- Rear half of the cover round a walking robot's right hip joint. It moves with the hip bracket.
- Datum: hip centre. X forward, Y parallel to the hip's pitch axis, which lies at Z 18, toward the pelvis, Z square to both, upward.
- Bracket: rear face at X -44.75 with two M3 threads at Y 34 and 43, Z 54. A rib on it reaches X -52.25.
- Pelvis cover: ends in the plane Y 50.5, and this part turns past it.
- Front half: meets at X 0.
- Roll drive: 90 mm across, along X.
- The leg's fork swings about X, with its rear face at X -53.25. From straight down (-Z) it goes 95° away from the pelvis and 12° toward it, and needs 30° more on each side for its width.
- The leg's flat cable, 3.6 mm thick, runs behind the fork at X -54.2 to -57.8, from Y 38, Z 34 to the roll axis.
- No load but knocks; indoors.
- 50 a year.

The fork's swing decides this part. It sweeps more than a quarter turn, so the cowl can't close round it. Instead the sweep, with 30° added at each end, is cut out of the shell as far back as X -54.3, about 1 mm behind the fork. The rear wall beyond stays whole and hides the joint.

What is left is a deep, curved hood with one open side. Sintered PA12, 2.2 mm thick and painted, makes it without a mould.

Only the bracket and what is fixed to it move with the cowl, so all three screws sit there. Their posts are 9.5 mm across, with the M3 heads sunk to a 2.5 mm floor; the lowest head lies about flush. The upper two are 9 mm apart, and their posts merge into one foot.

Two screws so close together don't hold the cowl true by themselves. Their 3.4 mm holes would let it turn 2.5°, and 0.3° is enough to bring its lower edge, 94 mm below, against the pelvis cover; only friction would keep a knock from doing that. So the third post stands 67 mm below them, at Y 45, Z -13, on the rear face of the bracket's rib. The play in the holes then moves that edge by less than 0.4 mm. The bracket's designer is asked for the thread there: M3, 8 mm deep from the rib's rear face.

The inner edge ends at Y 50 and passes the pelvis with 0.5 mm, of which at least 0.1 mm is left whichever way the play goes. A window at the outer end shows the roll drive, and a shallow band runs round near the pelvis. Some rims run out thin over their last 1.5 mm, which a cover can bear.

CAD program (FreeCAD, mm):

```python
"""Right rear hip cowl."""

import math

import FreeCAD as App
import Part
from FreeCAD import Vector

HIP_CANT = 40
WALL, SEAM = 2.2, 0.3  # of the printed shells; half the gap between two of them
HIP_SKIN = [(-50, -46, 80, 61, 2.4, 2.6), (-30, -52, 74, 62, 3, 3), (0, -55, 59, 61, 3.8, 3.8), (25, -49, 50, 59, 4, 4), (41, -33, 33, 54, 4, 4), (49, -18, 18, 46, 4, 4), (52, -7, 7, 36, 4, 4)]
SCREW_HOLE, SCREW_HEAD = 3.4, 6


def polar(radius, angle):
    return radius * math.cos(math.radians(angle)), radius * math.sin(math.radians(angle))


def spline(points, start, end):
    """A smooth curve through the points at even parameters, with the given derivatives at its ends."""
    n = len(points) - 1
    first, last = points[0] + start * (1 / 3), points[-1] - end * (1 / 3)
    diagonal = [3.5] + [4.0] * (n - 3) + [3.5]
    right = [p * 6 for p in points[1:-1]]
    right[0] = right[0] - first * 1.5
    right[-1] = right[-1] - last * 1.5
    for k in range(1, n - 1):
        ratio = 1 / diagonal[k - 1]
        diagonal[k] -= ratio
        right[k] = right[k] - right[k - 1] * ratio
    poles = [right[-1] * (1 / diagonal[-1])]
    for k in reversed(range(n - 2)):
        poles = [(right[k] - poles[0]) * (1 / diagonal[k]), *poles]
    curve = Part.BSplineCurve()
    curve.buildFromPolesMultsKnots([points[0], first, *poles, last, points[-1]], [4] + [1] * (n - 1) + [4], [float(k) for k in range(n + 1)], False, 3)
    return curve


def section(y, back, front, half, full_front, full_back):
    """The outline at y: two half superellipses that meet at the widest line."""
    mid, edges = (back + front) / 2, []
    for deep, power in ((front - mid, full_front), (back - mid, full_back)):
        fine = []
        for k in range(201):
            t = k * math.pi / 200
            u = mid + deep * (abs(math.sin(t)) ** (2 / power) if 0 < k < 200 else 0)
            v = half * math.copysign(abs(math.cos(t)) ** (2 / power), math.cos(t))
            fine.append(Vector(v, y, u))
        run = [0]
        for a, b in zip(fine, fine[1:]):
            run.append(run[-1] + (b - a).Length)
        points, i = [fine[0]], 0
        for k in range(1, 12):
            s = run[-1] * k / 12
            while run[i + 1] <= s:
                i += 1
            points.append(fine[i] + (fine[i + 1] - fine[i]) * ((s - run[i]) / (run[i + 1] - run[i])))
        points.append(fine[-1])
        way = Vector(0, 0, math.copysign(run[-1] / 12, deep))
        edges.append(spline(points, way, way * -1).toShape())
    return Part.Wire(edges)


def even(rows):
    """Rows at even steps, on curves that pass through the given ones and never overshoot them."""
    steps = [math.hypot(b[0] - a[0], max(abs(v - u) for u, v in zip(a[1:4], b[1:4]))) for a, b in zip(rows, rows[1:])]
    rates = [[(v - u) / h for u, v in zip(a, b)] for a, b, h in zip(rows, rows[1:], steps)]
    slopes = [rates[0], *([2 * p * q / (p + q) if p * q > 0 else 0 for p, q in zip(a, b)] for a, b in zip(rates, rates[1:])), rates[-1]]
    out, count = [], min(2 * len(rows), 18)
    for i in range(count):
        s, k = i * sum(steps) / (count - 1), 0
        while k < len(steps) - 1 and s > steps[k]:
            s, k = s - steps[k], k + 1
        t, h = s / steps[k], steps[k]
        out.append([(1 + 2 * t) * (1 - t) ** 2 * a + t * (1 - t) ** 2 * h * p + t * t * (3 - 2 * t) * b + t * t * (t - 1) * h * q for a, b, p, q in zip(rows[k], rows[k + 1], slopes[k], slopes[k + 1])])
    return out


def skin(rows, wall=0, shut=(False, False)):
    """A smooth solid through the rows. With a wall: the room inside it, which runs past each end that isn't shut."""
    rows = even(rows)
    if wall:
        inner = []
        for k, row in enumerate(rows):
            a, b = rows[max(k - 1, 0)], rows[min(k + 1, len(rows) - 1)]
            rises = [way * (b[i] - a[i]) / (b[0] - a[0]) for i, way in ((1, -1), (2, 1), (3, 1))]
            lift = math.sin(math.atan(sum(rises) / 3))
            back, front, half = (wall * (math.hypot(1, r) - r * lift) for r in rises)
            inner.append([row[0] + wall * lift, row[1] + back, row[2] - front, row[3] - half, *row[4:]])
        inner[0][0] = max(inner[0][0], rows[0][0] + wall) if shut[0] else min(inner[0][0], rows[0][0] - 0.5)
        inner[-1][0] = min(inner[-1][0], rows[-1][0] - wall) if shut[1] else max(inner[-1][0], rows[-1][0] + 0.5)
        rows = [inner[0], *(r for r in inner[1:-1] if inner[0][0] + 0.2 < r[0] < inner[-1][0] - 0.2), inner[-1]]
    return Part.makeLoft([section(*row) for row in rows], True, False, False, 8)


FAR, BOSS, BOSS_FLOOR = 200, 9.5, 2.5
LINE = 1.2
LINE_DEPTH = 0.7


def largest(shape):
    """Chips that a cut leaves loose are dropped."""
    return max(shape.Solids, key=lambda s: s.Volume)


def less(solid, *tools):
    """The solid without the tools, one after the other; a list is a pattern of tools."""
    for tool in tools:
        solid = largest(solid.cut(tool))
    return solid


def rod(a, b, d, at):
    """A cylinder along X from a up to b, at (y, z)."""
    return Part.makeCylinder(d / 2, b - a, Vector(a, *at), Vector(1, 0, 0))


def fan(half, a, b, r):
    """A sector about the X axis, from -half to half."""
    corners = [polar(r, a + HIP_CANT - 90), *(polar(FAR, a + (b - a) * k / 4 + HIP_CANT - 90) for k in range(5)), polar(r, b + HIP_CANT - 90)]
    points = [Vector(-half, y, z) for y, z in corners]
    return Part.Face(Part.makePolygon(points + points[:1])).extrude(Vector(2 * half, 0, 0))


HIP_HALF = 44.75  # half the width between the fork's cheeks
HIP_TAIL = -HIP_HALF - 0.5
HIP_BEARING = 7
COWL_SCREWS = [(-43, 54), (-34, 54)]
COWL_RIB_SCREW = (-45, -13)  # on the bracket's rib, far below the other two, so that the play in the holes can't turn the cowl against the pelvis
COWL_BAND = -26
COWL_FIXINGS = [*((-HIP_HALF, at) for at in COWL_SCREWS), (HIP_TAIL - HIP_BEARING, COWL_RIB_SCREW)]  # the face that the boss stands on, place


def hip_cowl():
    """Half of the cowl: open below for the yoke's swing, with a window outside that shows the roll drive."""
    swing = fan(54.3, -82, 85, 20)
    window = Part.makeBox(60, FAR, FAR + 40, Vector(-30, 0, -FAR))
    window = window.makeFillet(10, [e for e in window.Edges if e.BoundBox.YLength > FAR / 2])
    floor = fan(35, -96, 0, 20)
    shell = less(skin(HIP_SKIN), skin(HIP_SKIN, WALL, (False, True)))
    shell = largest(shell.common(Part.makeBox(FAR, 2 * FAR, 2 * FAR, Vector(-SEAM - FAR, -FAR, -FAR))))
    band = less(Part.makeBox(2 * FAR, 2 * LINE, 2 * FAR, Vector(-FAR, COWL_BAND, -FAR)), skin(HIP_SKIN, LINE_DEPTH))
    shell = less(shell, band, swing, window, floor)

    # Bosses end on the core, halfway through the wall.
    core = skin(HIP_SKIN, WALL / 2, (False, True))
    posts = [largest(core.common(rod(face - FAR, face, BOSS, at))) for face, at in COWL_FIXINGS]
    holes = [rod(face - FAR, face + 1, SCREW_HOLE, at).fuse(rod(face - FAR - 1, face - BOSS_FLOOR, SCREW_HEAD, at)) for face, at in COWL_FIXINGS]
    return less(largest(shell.fuse(posts)), holes)


piece = hip_cowl()

result = piece.mirror(Vector(0, 0, 0), Vector(0, 1, 0))
Part.show(result)
```
